- The first link below a robot's elbow: it joins the elbow drive to the drive that turns the forearm.
- Datum: the middle of the elbow axis, z toward the hand, x toward the crook.
- The elbow drive is 57 mm across and 54 mm long. A 4 mm metal cheek on each end is a 60 mm disc about the elbow axis, whose tangent flanks taper into a tongue, 38 mm wide at its tip 42 mm from the axis, leaning 28° from z toward −x, with two M4 screws 36 mm out and 24 mm apart.
- The forearm drive is 46 mm across and 44 mm long, parallel to z at x = −20, with its front at z = 88. Its back has four M3 threads on a 38 mm circle; two plugs stand out on its −x side.
- A drive lead and a camera lead, 4.5 and 2.5 mm, come from the elbow. The first goes to the plugs, the second into the drive's hollow back. A third, 3.5 mm, returns from the plugs into the same back.
- The upper arm's fork leaves 65 mm between its ears.
- Peak torques: 35 N m at the elbow, 11 N m at the forearm. 20 a year.

Two drives at an offset, slanted pockets and a lead passage inside make this a poor piece to mill, and 20 a year pay for no mould. It is printed in PA12 powder as one body that flows from an oval at the elbow to a 57 mm round.

Each cheek's tongue lies in a pocket with 0.2 mm of play and is screwed into M4 inserts. If the inserts took the whole peak, 17.5 N m a cheek over 24 mm is 730 N, or 24 MPa on 5 × 6 mm of nylon. The pocket's flanks help only once their play is taken up.

The forearm drive slides into a 46.4 mm bore with 5.3 mm of wall round its front. Its screws pull on a 5 mm floor through metal sleeves, so the nylon cannot creep and loosen them.

A chamber leads from the elbow side to the drive's back, 30 mm wide at its mouth and 15 mm further in. Windows in the wall let the plugs out. The body clears the elbow drive's case by 1 mm.

The part in build123d (millimetres):

```python
"""Forearm root."""

import functools
import math
from types import SimpleNamespace as Sizes
from build123d import *

CUT = Mode.SUBTRACT
FLIP = Rot(180, 0, 0)
STANDING = (Align.CENTER, Align.CENTER, Align.MIN)


def facing(origin, z_dir, x_dir=None):
    """A place whose z points out of the work."""
    return Plane(origin=origin, x_dir=x_dir, z_dir=z_dir).location


def bolt_circle(across, count, start=0, z=0):
    return [Rot(0, 0, start + 360 * k / count) * Pos(across / 2, 0, z) for k in range(count)]


def grid(xs, ys, z=0):
    return [Pos(x, y, z) for x in xs for y in ys]


def within(frame, places):
    return [frame * place for place in places]


def from_below(places):
    return [place * FLIP for place in places]


def pair(size):
    return (-size, size)


INSERT_LENGTH = {3: 5, 4: 6}
LIMITERS = {3: Sizes(d=5, flange=7.5, grams=0.7), 4: Sizes(d=7, flange=10, grams=1.5)}  # flanged sleeves that keep a screw's clamp off the nylon
LIMITER = Sizes(long=5, flange=1)
EDGE = 0.5
PRINT_PLAY = 0.2  # a side, round whatever sits in a print
ELBOW_OFFSET = 20
MEDIUM = Sizes(name="Medium actuator", sold_as="joint actuator 57 x 54, 24 V 2.3 A (4.6 A peak), 40:1 planetary, spring pin brake, crossed-roller output, driver and two encoders",
               grams=(420, 50), d=57, length=54, flange=32, out=(22, 6, 3), front=(50, 4, 3, 45), back=(50, 4, 3, 45), pilot=10, bore=0, pins=3, rated=12, peak=35, speed=204, brake=True)
TWIST = Sizes(name="Forearm actuator",
              sold_as="hollow joint actuator 46 x 44, 24 V 1 A (1.9 A peak), 100:1 strain wave, spring pin brake, crossed-roller output for 18 N m of tilt, driver and two encoders",
              grams=(250, 35), d=46, length=44, flange=28, out=(20, 4, 3), front=None, back=(38, 4, 3, 45), pilot=12, bore=9, pins=3, rated=5, peak=11, speed=180, brake=True)
PLUG = Sizes(wide=7, high=12, long=11, sunk=6, apart=9, from_back=10, room=3)  # latching and angled, the size of an XT30 (2+2); one in, one out
CHEEK = Sizes(r=30, thick=4, tongue=42, half=19, screw_x=36, screw_y=12, root=29.5, boss_hole=33, thread=8, corner_r=3)
CHEEK_ANGLE = 28  # the elbow cheeks point toward the offset forearm
ROOT_CHAMBER = Sizes(outline=[(-38, 0), (-38, 12), (-43, 22), (-45, 44), (-14, 44), (-14, 0)], half=7.5, mouth=15, mouth_z=28, window_z=12)  # for the leads
FOREARM_ROOT = Sizes(end=88, rows=[(12, 23, 25, 3.5), (21, 28, 29, 4), (40, 29, 29.5, 4), (62, 29, 29, 2.8), (88, 28.5, 28.5, 2)])
CHEEK_TONGUE_SEATS = grid([CHEEK.screw_x], pair(CHEEK.screw_y), CHEEK.thick)
TONGUE = (-math.sin(math.radians(CHEEK_ANGLE)), 0, math.cos(math.radians(CHEEK_ANGLE)))
ROOT_CHEEKS = [facing((0, s * MEDIUM.length / 2, 0), (0, s, 0), TONGUE) for s in pair(1)]
ROOT_INSERTS = [cheek * Pos(0, 0, -CHEEK.thick) * seat for cheek in ROOT_CHEEKS for seat in CHEEK_TONGUE_SEATS]
ROOT_MOTOR = facing((-ELBOW_OFFSET, 0, FOREARM_ROOT.end), (0, 0, 1), (-1, 0, 0))


def case_holes(drive, face):
    across, count, _, start = getattr(drive, face)
    return bolt_circle(across, count, start) if face == "front" else from_below(bolt_circle(across, count, start, -drive.length))


def socket_place(drive):
    return facing((drive.d / 2, 0, PLUG.from_back - drive.length), (1, 0, 0), (0, 1, 0))


def raised(places, by):
    return [place * Pos(0, 0, by) for place in places]


def polygon_on(plane, points):
    with BuildSketch(plane) as sketch:
        with BuildLine():
            Polyline(*points, close=True)
        make_face()
    return sketch.sketch


def rounded_on(plane, wide, high, r):
    with BuildSketch(plane) as sketch:
        RectangleRounded(wide, high, r)
    return sketch.sketch


def disc(d, z0, z1, mode=Mode.ADD):
    with Locations((0, 0, min(z0, z1))):
        Cylinder(d / 2, abs(z1 - z0), align=STANDING, mode=mode)


def block(xs, ys, zs, mode=Mode.ADD):
    with Locations((sum(xs) / 2, sum(ys) / 2, sum(zs) / 2)):
        Box(*(abs(b - a) for a, b in (xs, ys, zs)), mode=mode)


def holes(places, d, depth, above=0):
    with Locations(*places):
        disc(d, -depth, above, CUT)


def lead_in(places, d, size=EDGE):
    """A chamfer at the mouth of a bore."""
    with Locations(*places):
        Cone(d / 2, d / 2 + size, size, align=(Align.CENTER, Align.CENTER, Align.MAX), mode=CUT)


def insert_holes(places, m):
    holes(places, m + 1, INSERT_LENGTH[m] + 2)


def limiter_holes(seats, m, head_room):
    holes(seats, LIMITERS[m].d, LIMITER.long)
    holes(seats, LIMITERS[m].flange + 2 * PRINT_PLAY, 0, head_room)


def plug_window(socket, half=None):
    """Lets an actuator's two plugs through a link's wall"""
    wide = 2 * half if half else PLUG.apart + PLUG.wide + 2 * PLUG.room
    extrude(rounded_on(Plane(socket * Pos(0, 0, -PLUG.room)), wide, PLUG.high + 2 * PLUG.room, PLUG.room), 2 * PLUG.long, mode=CUT)


def oval(z, half_x, half_y, fullness, x=0):
    """A section between an ellipse (fullness 2) and a rectangle."""
    points = []
    for k in range(24):
        c, s = math.cos(k * math.pi / 12), math.sin(k * math.pi / 12)
        r = (abs(c) ** fullness + abs(s) ** fullness) ** (-1 / fullness)
        points.append(Vector(x + half_x * r * c, half_y * r * s, z))
    return Face(Wire([Edge.make_spline(points, periodic=True, parameters=list(range(25)))]))


FAR = 300


@functools.cache
def cheek_outline(grown=0):
    """A disc with a tongue along x; the flanks are tangent to the disc."""
    r, corner = CHEEK.r + grown, Vector(CHEEK.tongue + grown, CHEEK.half + grown)
    angle = math.atan2(corner.Y, corner.X) + math.acos(r / corner.length)
    touch = (r * math.cos(angle), r * math.sin(angle))
    with BuildSketch() as outline:
        with BuildLine():
            ThreePointArc(touch, (-r, 0), (touch[0], -touch[1]))
            Polyline((touch[0], -touch[1]), (corner.X, -corner.Y), corner, touch)
        make_face()
        fillet(outline.vertices().group_by(Axis.X)[-1], CHEEK.corner_r)
    return outline.sketch


ROOT_MOTOR_SEATS = raised(within(ROOT_MOTOR, case_holes(TWIST, "back")), LIMITER.long)

with BuildPart() as chamber:
    extrude(polygon_on(Plane.XZ, ROOT_CHAMBER.outline), ROOT_CHAMBER.mouth, both=True)
    for side in pair(1):
        block(pair(FAR), (side * ROOT_CHAMBER.half, side * FAR), (ROOT_CHAMBER.mouth_z, FAR), CUT)
with BuildPart() as part:
    loft([oval(*row, -ELBOW_OFFSET) for row in FOREARM_ROOT.rows])
    holes(ROOT_CHEEKS[:1], 2 * CHEEK.root, FAR, FAR)
    for place in ROOT_CHEEKS:
        extrude(place * cheek_outline(PRINT_PLAY), 2 * CHEEK.thick, dir=Plane(place).z_dir, mode=CUT)
    insert_holes(ROOT_INSERTS, 4)
    holes([ROOT_MOTOR], TWIST.d + 2 * PRINT_PLAY, TWIST.length)
    lead_in([ROOT_MOTOR], TWIST.d + 2 * PRINT_PLAY)
    limiter_holes(ROOT_MOTOR_SEATS, 3, TWIST.length)
    for down in (0, ROOT_CHAMBER.window_z):
        plug_window(Pos(0, 0, -down) * ROOT_MOTOR * socket_place(TWIST), ROOT_CHAMBER.half if down else None)
    add(chamber.part, mode=CUT)

result = part.part
```
